Inside a belt tensioner, a spring should press a friction lining outward into a turning drum. Please design the shoe that carries the lining. Heights are from its flat seat, angles from its own middle, radii from the pivot axis.

A fixed key has a radial face at -30°, out to 20 mm and 3.6 mm high. The end of a 5 mm spring wire pushes at +30°, at 18.3 mm radius and 2.5 mm height, with 560 N in use and 770 N at most. The coil leaves that end away from the shoe and comes round again over it, its underside at 4.3 mm or more; loaded, it reaches out to 21.2 mm.

The drum's bore is 48.4 mm, and the lining moulded onto the shoe is 1.2 mm thick. A 2.5 mm peg, 3 mm high, stands at 0° and 18.3 mm radius; let the shoe move 0.75 mm on it. The base's foot fills the middle to 14 mm radius. We need 100,000 a year, good to 120 °C.

Key and spring act 60° apart, so half of each force turns outward and the shoe works like a wedge. It is an outline with two heights and no undercuts, which suits pressing and sintering from steel powder, with zinc flake against rust.

The foot spans 60° between the two faces. It is 4 mm high, because the coil comes round above it at 4.3 mm. The outer wall can be taller, 7 mm, since it starts at 21.5 mm radius, outside the loaded coil. It also runs on to ±50° past the spring, which spreads the lining's pressure over a longer arc.

The wall's outside is at 23 mm radius and leaves 1.2 mm for the lining. Two 1.5 mm grooves, 12 mm apart, go through the wall so that the lining keys in and cannot creep round. A 4 mm hole gives the peg its 0.75 mm of play.

The model, in CadQuery:

```python
"""Damper shoe."""

import math
import cadquery as cq

DRUM_D = 48.4
FOOT_R = 13.5
COIL_R = 18.3
SHOE_SPAN = 60
WING_R = 21.5
WING_SPAN = 100
SHOE_FOOT_H, SHOE_H, BAND_T = 4, 7, 1.2  # the band is about level with the spring's end
TOOTH_W, TOOTH_PITCH = 1.5, 12  # teeth that key the band to the shoe
PEG_D, PEG_PLAY = 2.5, 0.75  # a peg keeps the shoe near its place until the drum is put over it, and off the drum if the lining wears


def polar(r, degrees):
    return r * math.cos(math.radians(degrees)), r * math.sin(math.radians(degrees))


def sector(r0, r1, start, end):
    """A part of a ring, between two angles."""
    middle = (start + end) / 2
    return (
        cq.Workplane("XY")
        .moveTo(*polar(r0, start))
        .lineTo(*polar(r1, start))
        .threePointArc(polar(r1, middle), polar(r1, end))
        .lineTo(*polar(r0, end))
        .threePointArc(polar(r0, middle), polar(r0, start))
        .close()
    )


outer = DRUM_D / 2 - BAND_T
foot = sector(FOOT_R + 1, outer, -SHOE_SPAN / 2, SHOE_SPAN / 2).extrude(SHOE_FOOT_H)
wings = sector(WING_R, outer, -WING_SPAN / 2, WING_SPAN / 2).extrude(SHOE_H)
teeth = (
    cq.Workplane("XY")
    .rarray(1, TOOTH_PITCH, 1, 2)
    .rect(2 * outer, TOOTH_W)
    .extrude(SHOE_H)
    .intersect(sector(WING_R, DRUM_D / 2, -SHOE_SPAN / 2, SHOE_SPAN / 2).extrude(SHOE_H))
)
peg_hole = cq.Workplane("XY").moveTo(COIL_R, 0).circle(PEG_D / 2 + PEG_PLAY).extrude(SHOE_H)

result = foot.union(wings).cut(teeth).cut(peg_hole)
```
